A milled shoulder link of a worn lifting frame has a lightening pocket in its side, which would fill with mortar; this part shuts it. The pocket is 23 mm long and up to 10 mm wide, with an M2.5 thread 14.5 mm from its middle at each end, and the flat face around it leaves room for 38 by 14 mm. It carries no load beyond knocks on site, must come off with a hex key for cleaning, and is needed 300 times a year.

Nothing here calls for more than a flat lid, so it is laser-cut from 1.21 mm 5052-H32 sheet, anodised and painted.

At 36 by 13 mm it laps the pocket by at least 1.5 mm along its sides, and reaches 3.5 mm past each screw's centre, which puts the whole 4.7 mm button head on the plate. The holes are 2.9 mm, 29 mm apart, so an M2.5 screw finds its thread without fitting. The corners are only broken, with a 1.5 mm radius, to keep the lap. There is no gasket: the lid keeps mortar out of the pocket, not water.

The part in build123d (millimetres):

```python
"""Link cover."""

import math
from build123d import *

CUT = Mode.SUBTRACT
X, Y, Z = Vector(1, 0, 0), Vector(0, 1, 0), Vector(0, 0, 1)
BOTH = (-1, 1)
CLEAR = {2.5: 2.9, 3: 3.4, 4: 4.5, 5: 5.5, 6: 6.6, 8: 9}
LINK_COVER = (36, 13)
LINK_SCREW = 14.5
LID_T = 1.21


def corners(points, close=True):
    """A polygon through (u, v) or (u, v, radius), its corners rounded."""
    spots, runs = [Vector(p[:2]) for p in points], []
    for k, p in enumerate(points):
        here = spots[k]
        if len(p) < 3:
            runs.append((here, None, here))
            continue
        back, on = (spots[k - 1] - here).normalized(), (spots[(k + 1) % len(spots)] - here).normalized()
        half = math.radians(back.get_angle(on)) / 2
        leg = p[2] / math.tan(half)
        runs.append((here + back * leg, here + (back + on).normalized() * (p[2] / math.sin(half) - p[2]), here + on * leg))
    return chained(runs, close)


def chained(runs, close):
    edges = []
    for k, (start, middle, end) in enumerate(runs):
        if middle is not None:
            edges.append(Edge.make_three_point_arc(start, middle, end))
        following = runs[(k + 1) % len(runs)][0]
        if (close or k + 1 < len(runs)) and (following - end).length > 1e-6:
            edges.append(Edge.make_line(end, following))
    return Wire(edges)


def oblong(u0, v0, u1, v1, r=0):
    return corners([(u, v, r) if r else (u, v) for u, v in ((u0, v0), (u1, v0), (u1, v1), (u0, v1))])


def slab(outline, axis, low, high, mode=Mode.ADD, at=Location()):
    """Extrudes an outline along x (drawn in y, z), y (in x, z) or z (in x, y)."""
    plane, way = {"x": (Plane.YZ, X), "y": (Plane.XZ, Y), "z": (Plane.XY, Z)}[axis]
    sketch = at * Pos(way * low) * plane.location * Face(outline)
    extrude(sketch, high - low, dir=turned_by(at, way), mode=mode)


def turned_by(place, way):
    return (place * Pos(Vector(way))).position - place.position


def spun(profile, mode=Mode.ADD, at=Location()):
    """Revolves (radius, z) about the z of a place."""
    revolve(at * Plane.XZ.location * Face(corners(profile)), Axis(at.position, turned_by(at, Z)), mode=mode)


def hole(at, d, depth, lead=0):
    mouth = [(d / 2, -lead), (d / 2 + lead, 0)] if lead else [(d / 2, 0)]
    spun([(0, 0), (0, -depth), (d / 2, -depth), *mouth], CUT, at)


long, wide = LINK_COVER
with BuildPart() as part:
    slab(oblong(-long / 2, -wide / 2, long / 2, wide / 2, 1.5), "z", 0, LID_T)
    for s in BOTH:
        hole(Pos(s * LINK_SCREW, 0, LID_T), CLEAR[2.5], LID_T)

result = part.part
```
